This rib closes the outer end of a drone's wing panel and ties both skins to the spar. The section is NACA 4415 with a 280 mm chord, thickened evenly toward a 1.7 mm trailing edge, and the skins take 0.8 mm of it on each face. The spar is a carbon tube, 20 along the chord and 34 high, centred on the mean line 84 mm behind the leading edge and turned 2.5° to the chord. A closing web ahead of the aileron stands at 204 mm, where the rib has to end. Foam fills the wing on its inboard side, and everything is bonded. At 4 g the rib gathers about 30 N of air load. Two go into each aircraft, 80 a year.

With 30 N to carry and glue on every edge, the rib needs little strength but an accurate outline. Birch plywood of 3 mm, laser-cut, gives that without any tool and bonds well to foam, skins and carbon.

The outline lies 0.95 mm inside the section: 0.8 for the skin and 0.15 for glue. The spar's window is 20.2 x 34.2 mm, so the tube slides through with 0.1 mm a side for adhesive. That leaves only about 3 mm of wood above and below the spar. It is enough because the bonded skins bridge those two strips.

Three round holes of 20, 18 and 20 mm lighten the web. Those at 45 and 150 mm leave at least 6 mm of wood to the outline. The rib stops square at 204 mm, where the closing web is glued to it.

The part in CadQuery (millimetres):

```python
"""Outer rib."""

import math
import cadquery as cq

BOND = 0.1  # glue line
RIB_PLY = 3
CHORD, THICK, CAMBER = 280, 0.15, 0.04
SPAR, HINGE, PLUG = 84, 218, 112
FOIL_SKIN = 0.8
EDGE_HALF = 0.86
INCIDENCE = 2.5
SPAR_W = 20
SPAR_H = 34
WEB_X = HINGE - 14  # a web closes the section ahead of each control surface
RIB_HOLES = [(45, 20), (PLUG, 18), (150, 20)]
RIB_BOND = 0.15


def mean_line(x):
    u = x / CHORD
    return CHORD * CAMBER * ((0.8 * u - u * u) / 0.16 if u < 0.4 else (0.2 + 0.8 * u - u * u) / 0.36)


def surface(x, face):
    """A point of the upper (1) or lower (-1) face."""
    u = x / CHORD
    half = 5 * THICK * CHORD * (0.2969 * math.sqrt(u) - 0.126 * u - 0.3516 * u ** 2 + 0.2843 * u ** 3 - 0.1036 * u ** 4)
    return cq.Vector(x, mean_line(x) + face * (half + EDGE_HALF * u), 0)


def foil_points(face, inset, end, count):
    points = []
    for k in range(count + 1):
        x = end * (k / count) ** 2
        along = (surface(x + 1e-6, face) - surface(x, face)).normalized() if x else cq.Vector(0, face, 0)
        inward = cq.Vector(0, -face / along.x, 0) if k == count else cq.Vector(along.y, -along.x, 0) * face
        point = surface(x, face) + inward * inset
        points.append((point.x, point.y))
    return points


def on_mean_line(x):
    return (x, mean_line(x))


thickness = RIB_PLY
lower, upper = (foil_points(face, FOIL_SKIN + RIB_BOND, WEB_X, 24) for face in (-1, 1))

web = (
    cq.Workplane("XY")
    .spline(lower, parameters=list(range(25)))
    .lineTo(*upper[-1])
    .spline(upper[::-1], parameters=list(range(25)))
    .wire()
    .extrude(thickness)
)

spar_section = (
    cq.Workplane("XY")
    .transformed(offset=(*on_mean_line(SPAR), 0), rotate=(0, 0, INCIDENCE))
    .rect(SPAR_W + 2 * BOND, SPAR_H + 2 * BOND)
    .extrude(thickness)
)
web = web.cut(spar_section)

for x, d in RIB_HOLES:
    web = web.cut(cq.Workplane("XY").moveTo(*on_mean_line(x)).circle(d / 2).extrude(thickness))

result = web
```
